- Four of these hold the lid of a terminal box on a vacuum pump. The box contains 400 V terminals and is opened from below.
- Datum: the inner face of the box's roof, which is 1.5 mm stainless sheet. The post hangs from it.
- The lid's inner face lies 37 mm below. The lid is 1.5 mm thick, weighs 0.22 kg and has a 6 mm hole under each post.
- An M5 × 10 button-head screw comes up through each hole. The lid has no earth wire, so it must be earthed through these screws.
- The nearest wall of the box is 10.5 mm from the post's axis.
- The neighbouring skirt may reach 150 °C. The roof must stay drip-tight.
- 800 a year, as each pump has four.

At 800 a year, a plain turned pin with one tapped end is enough. It is 37 mm long, to fill the space between roof and lid. Stainless 304 welds to the roof and stays bare, so the screw earths the lid through metal.

Ø10 leaves 2.5 mm of steel round the M5 thread, and 5.5 mm to the nearest wall. The screw passes 1.5 mm of lid and enters the post by 8.5 mm. I tap 12 mm deep, so it pulls the lid tight before it runs out of thread, and drill 15 mm to give the tap room.

The hole is blind. The remaining 22 mm are solid, so the welded end has its full section and the roof needs no hole. A 0.5 mm chamfer breaks the edge at the tapped end.

CAD program (build123d, mm):

```python
"""Lid post, drawn upside down: its tapped face is at z = 0, and the end that is welded to the roof at z = -37."""

from build123d import *

BOX_H = 60
SHEET = 1.5
BOX_IN = BOX_H - SHEET
LID_Z = 20
POST_D = 10
POST_THREAD = 12
CHAMFER = 0.5
POST_L = BOX_IN - LID_Z - SHEET
DOWN = (Align.CENTER, Align.CENTER, Align.MAX)
d = POST_D
length = POST_L
hole = 5
depth = POST_THREAD
core = 4.2
core_depth = POST_THREAD + 3

with BuildPart() as part:
    Cylinder(d / 2, length, align=DOWN)
    chamfer(part.edges().sort_by(Axis.Z)[-1], CHAMFER)
    Hole(hole / 2, depth)
    if core:
        Hole(core / 2, core_depth)

result = part.part
```
